Two satellite antennas stand on the roof of a drone's rear hood, and each needs a foot between itself and the roof. The antenna is a cylinder 28 mm in diameter and 36 mm high, and weighs 25 g. An M10 stud, 32 mm long, comes out of its base. The roof is plastic, 1.6 mm thick, with a 10.5 mm hole, and a thin nut 5 mm high goes on from inside. The flat of the roof ends 15.6 mm outward of the hole's middle and slopes down from there at 45 degrees.

The antenna's base should stand at least 20 mm above the roof, and the thin roof shouldn't be dented where the nut pulls. The machine lives outdoors in full sun, rain and rotor wash, and people will knock the antennas when they load it. That makes 40 a year.

The stud sets the height. Of its 32 mm, the roof takes 1.6, a washer 2 and the nut 5, so the foot can be about 23 mm at most. I make it 22 mm, which meets the 20 mm asked for and leaves the stud 1.4 mm beyond the nut.

It is a plain round body with a 10.5 mm bore. The base is 40 mm across, wider than the antenna, so that knocks spread over more of the thin roof. It tapers to 38 mm at 16 mm up and then to 30 mm at the top, just wider than the antenna's 28 mm, so the antenna is supported over its whole base. Toward the roof's edge the foot overhangs the slope by 4.4 mm and bears only 15.6 mm out, which is still more than the antenna's own 14 mm.

The foot can't keep the nut from denting the roof from inside. The nut bears on only about 80 mm² there: tightened to 5 N m, it pulls with about 2.5 kN, or 31 MPa, too much for plastic that stands in the sun. So a stainless M10 washer, 20 mm across and 2 mm thick, goes under the nut and brings the pressure down to 11 MPa.

ASA stands up to sun and rain. But the foot alone doesn't seal the roof's hole: rain could creep in under the foot, or under the antenna and along the stud, to the electronics under the hood. So a bead of neutral-cure silicone goes under the foot and another under the antenna before the nut is tightened. Each is a closed ring about 22 mm across, which keeps the lower one on the flat of the roof and the upper one under the antenna's base. Printed on its broad base, the foot narrows all the way up and needs no supports.

The model, in OpenSCAD, is of the foot alone, without the washer and the silicone, which are added as it is fitted:

```openscad
// Antenna foot.

$fn = 96;

ANTENNA_FOOT = 22;  // the 32 mm stud also passes through roof (1.6), washer (2) and nut (5)

rotate_extrude()
    polygon([
        [5.25, 0],
        [20, 0],
        [19, ANTENNA_FOOT - 6],
        [15, ANTENNA_FOOT],
        [5.25, ANTENNA_FOOT]
    ]);
```
